A drone's arm swings open by hand about a vertical pivot, and something must stop it there and hold it until a lock screw is tightened. That is this part; we need 100 a year.

The arm is a 25 mm round tube. Take its axis, when open, as the datum. The part stands between two flat plates, 2 mm thick, with inner faces 16 mm above and below the axis. Both plates have 3.4 mm holes at 21 and 27 mm from the axis, on the side away from the swing, for M3 x 8 screws.

The holes lie 56 mm from the pivot. The arm's socket ends 8 mm inboard of them, so stay clear of that. It turns with the arm, and its corners swing out a little further: to 48.8 mm from the pivot where they are more than 11 mm above or below the axis, and to 49.3 mm between those heights.

It should hold about 0.8 N m about the pivot, which is 14 N at the tube, and let go by hand. It is worked at every packing, outdoors.

A catch that is worked by hand needs springy jaws, and 100 a year doesn't pay for a mould, so I print it in PA12 powder.

Two jaws reach round the tube and end in beads 22.8 mm apart. The 25 mm tube spreads each by 1.1 mm as it snaps past. The jaws are 2.2 mm thick at the tube's widest line and thicken toward the root, where they bend most. Closed, they stand 1.05 mm clear of the plates, which leaves room to spread.

The tube bears only on the back and on the two beads; elsewhere there is up to 0.25 mm of air. So the back sets the open position, whatever the jaws' print tolerance.

The body fills the 32 mm between the plates. It takes a brass insert for each of the four screws, in holes 7 mm deep, since the screws reach in 6 mm. It is 13 mm wide, so it ends 1.5 mm short of the socket when the arm is open.

The swing sets that width. The clip begins 49.5 mm from the pivot and the socket's upper and lower corners pass the jaws at 48.8 mm, which leaves 0.7 mm. The corners nearer the axis reach 49.3 mm only in the clip's open middle, but on their way there, 6.4 mm to the closed side of the axis, their edges pass the jaws' inner faces at 48.9 mm, which leaves 0.6 mm. A clip 14 mm wide would leave 0.5 mm less at both places, and a powder print is only good to about 0.3 mm, so they might scrape. The narrower clip takes 7% off the jaws' grip.

The part in build123d (millimetres):

```python
"""Arm clip. Stops a folding arm when open and keeps it there until its lock screw is tight. The tube runs along x and snaps in from +y between two beaded jaws."""

import math
from build123d import *

INSERT_D = 4
INSERT_HOLE_L = 7
TUBE_D = 25
PLATE_GAP = 32
PLATE_IN = PLATE_GAP / 2
CLIP_W = 13  # clears the socket's corners as they swing past
CLIP_FRONT = 17.4
CLIP_BACK = 30.5
CLIP_SCREWS = (21, 27)
JAW_T, JAW_TAPER, JAW_PLAY, JAW_ROOT, JAW_LIP = 2.2, 1.7, 0.25, 13, 23  # root and lip: degrees from the closed side, and past the tube's widest line
JAW_R = TUBE_D / 2 + JAW_PLAY + JAW_T / 2


def turned(x, y, angle):
    """The point (x, y) turned anticlockwise about the origin."""
    c, s = math.cos(math.radians(angle)), math.sin(math.radians(angle))
    return x * c - y * s, x * s + y * c


r = TUBE_D / 2
with BuildPart() as clip:
    with BuildSketch(Plane.YZ):
        with Locations((-CLIP_BACK, 0)):
            RectangleRounded(CLIP_BACK - CLIP_FRONT, PLATE_GAP, 1, align=(Align.MIN, Align.CENTER))
        Rectangle(CLIP_BACK, 2 * turned(JAW_R, 0, JAW_ROOT)[1], align=(Align.MAX, Align.CENTER))
        with BuildLine():
            CenterArc((0, 0), JAW_R, 90 - JAW_LIP, 180 + 2 * JAW_LIP)
        trace(line_width=JAW_T)
        with BuildLine():  # the jaws thicken toward their roots
            CenterArc((-JAW_TAPER, 0), JAW_R, 90, 180)
        trace(line_width=JAW_T - 0.1)
        with GridLocations(0, 2 * JAW_PLAY, 1, 2):  # the tube bears on the back and the beads only
            Circle(r, mode=Mode.SUBTRACT)
        with Locations(*[turned(JAW_R, 0, side * (90 - JAW_LIP)) for side in (1, -1)]):
            Circle(JAW_R - r)
        with Locations((-sum(CLIP_SCREWS) / 2, 0)):
            RectangleRounded(7, 13, 2, mode=Mode.SUBTRACT)
    extrude(amount=CLIP_W / 2, both=True)
    with Locations(Plane.XY.offset(PLATE_IN), Plane.XY.rotated((0, 180, 0)).offset(PLATE_IN)):
        with Locations(*[(0, -y) for y in CLIP_SCREWS]):
            Hole(INSERT_D / 2, INSERT_HOLE_L)

result = clip.part
```
